This is the lower end of an air-cushion pipette: it holds the disposable tip and houses the piston's seal. Heights are from its lower end.
- Tip: seats 7 mm deep on a cone 4.75 mm across the end, widening 0.07 mm per mm for 10 mm. Fitting pushes up with 35 N.
- Piston: 4 mm, its tapered end reaching down to 64.7. A 4 x 1.5 O-ring seals it under an 8.9 mm bush resting at 90. An 8.4 mm spring stands above.
- Frame: M14 x 1 internal thread, 11 mm long, starting at 117. A 15 mm spanner must reach the part below the handle's foot, at 110.
- Room: a removable ejector sleeve, bored 5.8 mm at 9, 7.2 at 54, 8.8 at 57, 9.4 at 71, 12.2 at 73, 12.5 at 85, 16.8 at 87 and 18.6 at 116.5. Its guide ribs stand at 12.8 mm from 84 to 103.
- Keep trapped air small. Sample vapour enters; autoclaved at 121 °C for 20 minutes.
- 20,000 a year.

Sample vapour and 121 °C steam decide the material: PVDF withstands both and can be moulded. The tip's taper lies whole in one mould half, since a parting line there would leak.

The spring needs a 9 mm bore, and with its wall the part is over 12 mm across. The sleeve has room for that only near the top, so seal and spring sit high. Below them is just a narrow passage, which keeps the trapped air small. Two core pins form it and meet at 28 mm, where it is 2.4 mm wide. From 65 mm up it is at least 4.3 mm, to clear the piston.

The O-ring's gland is 6.55 mm across. That leaves (6.55 - 4)/2 = 1.275 mm for a 1.5 mm cord, a squeeze of 15%.

Just above a seated tip the wall has 15.5 mm² of section, so 35 N gives 2.3 MPa.

A 15 mm hexagon, 12 mm long, ends at the thread's shoulder. With the sleeve off, its lowest 5 mm show below the handle for the spanner.

The part in CadQuery (millimetres):

```python
"""Tip cone. Cylinder and air passage in one; its hexagon reaches below the handle's foot for the spanner."""

import cadquery as cq

FOOT = 110                      # the foot above the cone's end
DRAFT = 0.6
FRAME_Z = 7
TIP_D, TIP_TAPER, TIP_L = 4.75, 0.07, 10
CONE_THREAD_D = 14
CONE_THREAD_L = 10
CONE_AF = 15
CONE_HEX_L = FRAME_Z + 5
SEAT, PIN_JOINT = 90, 28        # above the cone's end
GLAND_D = 6.55
GLAND_H = 1.8
SEAT_R = 4.5


def turned(*points):
    """A solid of revolution about z from (radius, height) points."""
    return cq.Workplane("XZ").polyline(points).close().revolve(360, (0, 0, 0), (0, 1, 0))


shoulder, gland = FOOT + FRAME_Z, SEAT - GLAND_H
top, taper_r = shoulder + CONE_THREAD_L, (TIP_D + TIP_TAPER * TIP_L) / 2

body = turned((0, 0), (TIP_D / 2 - 0.2, 0), (TIP_D / 2 + 0.007, 0.2), (taper_r, TIP_L), (3.4, 54), (3.9, 60), (4.15, 84), (6.1, 87), (6.4, shoulder - 4),
              (CONE_THREAD_D / 2, shoulder - 4), (CONE_THREAD_D / 2, top), (0, top))
hexagon = (
    cq.Workplane("XY", origin=(0, 0, shoulder))
    .polygon(6, CONE_AF, circumscribed=True)
    .extrude(-CONE_HEX_L, taper=DRAFT)
    .rotate((0, 0, 0), (0, 0, 1), 30)
)
passage = turned((0, 0), (1.45, 0), (1.2, PIN_JOINT), (1.8, 62), (2.15, 65), (2.4, gland), (GLAND_D / 2, gland), (GLAND_D / 2, SEAT - 0.3),
                 (GLAND_D / 2 + 0.2, SEAT), (SEAT_R, SEAT), (SEAT_R + 0.4, top), (0, top))

result = body.union(hexagon).cut(passage)
```
